- Job: anchors one long side of an electric car's underfloor battery to the body. 1,000 a year, two per car.
- Datum: x rearward from the front axle, y from the car's centre, z up from the road.
- Above: the steel floor, underside at z = 350.
- Outboard: the sill's inner wall at y = 700, from z = 200 to 350.
- Below: the battery's lid, top face at z = 335.
- Seven M10 x 25 bolts, grade 10.9, come from below at y = 675 and x = 680 to 2,120, every 240 mm. They first pass 11.5 mm of clamped battery parts.
- Load: the battery weighs 410 kg on 14 bolts; allow 3 g on bumps, about 0.9 kN a bolt.
- No spanner can reach the upper side once the floor is on.
- Road spray and salt.

With no access from above, the threads must belong to the body. One bar for all seven bolts keeps their pitch true and replaces seven loose nuts.

It is sawn from 50 x 15 mm flat bar in S355, which welds to both floor and sill, then drilled and tapped. The 15 mm thickness fills the space between floor and battery lid. A bolt reaches 25 - 11.5 = 13.5 mm into it, more than its own diameter, and stops short of the floor.

The 50 mm width puts the holes on the bar's centre line at y = 675 while its edge touches the sill at y = 700, where it can be welded. The length of 1,520 mm leaves 40 mm beyond each end hole. At 0.9 kN a bolt, the threads are lightly loaded. The bar is painted with its threads masked.

The part in FreeCAD (millimetres):

```python
"""Nut bar, drawn about its own axis: z runs rearward from its front end, which lies at x = 640 in the car; x points up, and y across the car."""

import FreeCAD as App
import Part
from FreeCAD import Vector

X = Vector(1, 0, 0)

PACK_BOLTS = [680 + 240 * k for k in range(7)]
NUT_BAR = (50, 15, 1520)

w, t, length = NUT_BAR

NUT_BAR_HOLES = [Part.makeCylinder(10 / 2, t + 2, Vector(-t / 2 - 1, 0, x - PACK_BOLTS[0] + 40), X) for x in PACK_BOLTS]

result = Part.makeBox(t, w, length, Vector(-t / 2, -w / 2, 0)).cut(NUT_BAR_HOLES)
Part.show(result)
```
